The middle of a gripper's face is open where three jaws meet their drive. A cover must keep chips out to IP40, so no gap into the mechanism may pass a 1 mm wire.

All sizes are from the gripper's centre and face:
- Recess: 76 mm across, 2 mm deep. Nothing may stand above the face.
- Threads: three M3 at radius 25 mm, at 0°, 120° and 240°, for countersunk screws with 6 mm heads.
- Jaws at 60°, 180° and 300° move out 8 mm. Closed, each has a raised pad from radius 35 mm outward, and an open slot that ends at radius 26 mm. Between them the jaw's top lies 2.5 mm below the face.
- The drive rises to 3.5 mm below the face.
- No working load; wiped clean, sometimes damp. 500 a year.

The cover must hide the slots at full opening, yet stay clear of the pads when the jaws are closed. With the jaws open the slots end at radius 34 mm, and the closed pads start at 35 mm. Three straight edges at 34 mm do both.

I laser cut it from 2 mm stainless 304 sheet, which fills the recess flush and needs no paint against damp. The jaws pass 0.5 mm beneath it, too little for a 1 mm wire. The drive stays 1.5 mm below.

The round part is 75 mm across, 0.5 mm clear of the recess all round. The 3.6 mm screw holes are countersunk to 6.4 mm at 90°. That uses 1.4 mm of the thickness and sinks the heads just below the surface.

The model, in build123d:

```python
"""Cover plate: z = 0 is its underside, on the recess floor; its top at z = 2 is level with the gripper's face."""

from build123d import *

JAW_ANGLES = (180, 300, 60)
FLAT_ANGLES = (0, 120, 240)
SLOT_W = 27
COVER_D, COVER_T, COVER_FLAT = 75, 2, 34
COVER_SCREW_R = 25
COVER_SCREW_HOLE = 3.6
COVER_SINK_D = 6.4


def polar(radius, angle, z=0, side=0):
    """The point at radius along a ray, and side to its left."""
    return Vector(radius, side, z).rotate(Axis.Z, angle)


with BuildPart() as cover:
    with BuildSketch():
        Circle(COVER_D / 2)
        with PolarLocations(COVER_FLAT, 3, JAW_ANGLES[0]):
            Rectangle(SLOT_W, COVER_D, align=(Align.MIN, Align.CENTER), mode=Mode.SUBTRACT)
    extrude(amount=COVER_T)
    with Locations(*[polar(COVER_SCREW_R, a, COVER_T) for a in FLAT_ANGLES]):
        CounterSinkHole(COVER_SCREW_HOLE / 2, COVER_SINK_D / 2, counter_sink_angle=90)

result = cover.part
```
